Four supports hold the top plate of a round robot base above its floor plate, close under the feet of the deck that carries the arm. Design one that serves all four places.

Taking the floor plate's upper face as datum, the top plate's underside is at 160 mm. The floor plate is 4 mm thick and the top plate 3 mm; each has a 4.5 mm hole on the support's axis. A drive board and the heads of the deck's screws stand close by, so stay within a 20 mm square about that axis.

With the arm stretched out, a support is pushed with up to 200 N or pulled with up to 100 N. The room is dry and indoors. We build five robots a year, so 20 supports.

This is a short strut with a screw at each end, and the loads are small. I saw it from 12 mm square 6061 bar, 160 mm long. The saw cut sets the distance between the plates, and no other outside face needs machining.

Each end has a central M4 thread, 8.4 mm deep. A 10 mm screw then engages 6 mm through the floor plate and 7 mm through the top plate. The 12 mm section leaves 4 mm of metal round the thread and stays well inside the 20 mm square. Under 200 N the full section carries 200 / 144 = 1.4 MPa, so size follows the thread and not the load.

Both ends are alike, so the piece cannot be fitted upside down. The threads are tapped in a jig, and tumbling takes off the saw's burrs.

The part in CadQuery (millimetres):

```python
"""Pillar."""

import cadquery as cq

PITCH = {2: 0.4, 2.5: 0.45, 3: 0.5, 4: 0.7, 5: 0.8, 6: 1.0, 8: 1.25}  # ISO 261, coarse
FLOOR_T = 4
FLOOR_Z, LID_Z = 21, 185  # undersides of the floor plate and the top plate
FLOOR_TOP = FLOOR_Z + FLOOR_T
POST = 12


def thread_depth(d, engaged):
    """A blind thread runs two pitches past the screw's tip."""
    return round(engaged + 2 * PITCH[d], 1)


def tapped(places, d, engaged):
    """Blind threads, with the tap drill's run-out below them."""
    depth = thread_depth(d, engaged)
    return places.cboreHole(d - PITCH[d], d, depth, depth + 2 * PITCH[d])


POST_L = LID_Z - FLOOR_TOP

pillar = cq.Workplane("XY").box(POST, POST, POST_L, centered=(True, True, False))
pillar = tapped(pillar.faces("<Z").workplane(), 4, 7)
pillar = tapped(pillar.faces(">Z").workplane(), 4, 7)

result = pillar
```
